- Carries a spray drone on the ground, and its tank and boom in the air.
- Datum: the floor of the socket at the leg's top; distances run down the leg, which leans outward by 20°.
- Socket: 18.2 mm bore, 31 mm deep, with an M4 cross screw at 20 mm that runs fore and aft.
- Tank clamp, 18.2 mm bore, round the leg from about 138 mm.
- Two boom bars, with 18.2 mm eyes, near 230 mm.
- Skid: an 18 mm tube that crosses at 393.7 mm, held by a tee that grips 18 mm.
- Landing load: 384 N straight up at the skid. Nothing may stay bent.
- Wet fields; 8,000 needed each year.

All neighbours grip 18 mm, so a plain round tube does the job. Clamps slide to any height on it, and a saw and one drilling jig make it.

The load acts 124 mm outward of the socket's mouth: 384 N x 124 mm = 48 N·m. With a 1.5 mm wall the section modulus is 296 mm³, which gives 161 MPa. 6061 yields near 275 MPa and would do, but 7075 at about 500 MPa leaves a factor of three. A leg that stays straight also keeps tank and boom true. Each weighs about 84 g.

The length is 384.7 mm, so the tube stands between the socket's floor and the skid's skin, and the thrust doesn't hang on screws. The only hole, 4.5 mm, runs fore and aft. The leg bends sideways, so the hole lies where bending stress is least. Both ends have a 0.5 mm chamfer to start them in bores with 0.2 mm of play.

The model, in CadQuery:

```python
"""Leg."""

import math
import cadquery as cq

ARM_Z = 420  # arm axes and shell seam above the floor
CLEARANCE = {3: 3.4, 4: 4.5, 5: 5.5}  # ISO 273 medium holes
LEAD_IN = 0.5
PLATE_T = 2.5
CLAMP_H = 50
LEG_D = 18
LEG_WALL = 1.5
SPLAY = 20
SOCKET_FLOOR = 7
SOCKET_SCREW_AT = 27
FOAM_D = 32
FRAME_Z = ARM_Z - CLAMP_H / 2 - PLATE_T
LEG_RUN = (FRAME_Z - FOAM_D / 2) / math.cos(math.radians(SPLAY))
LEG_L = LEG_RUN - SOCKET_FLOOR - LEG_D / 2

screw_hole = (
    cq.Workplane("XZ", origin=(0, 0, SOCKET_SCREW_AT - SOCKET_FLOOR))
    .circle(CLEARANCE[4] / 2)
    .extrude(LEG_D, both=True)
)

result = (
    cq.Workplane("XY")
    .circle(LEG_D / 2)
    .circle(LEG_D / 2 - LEG_WALL)
    .extrude(LEG_L)
    .edges("%CIRCLE")
    .edges(cq.selectors.RadiusNthSelector(-1))
    .chamfer(LEAD_IN)
    .cut(screw_hole)
)
```
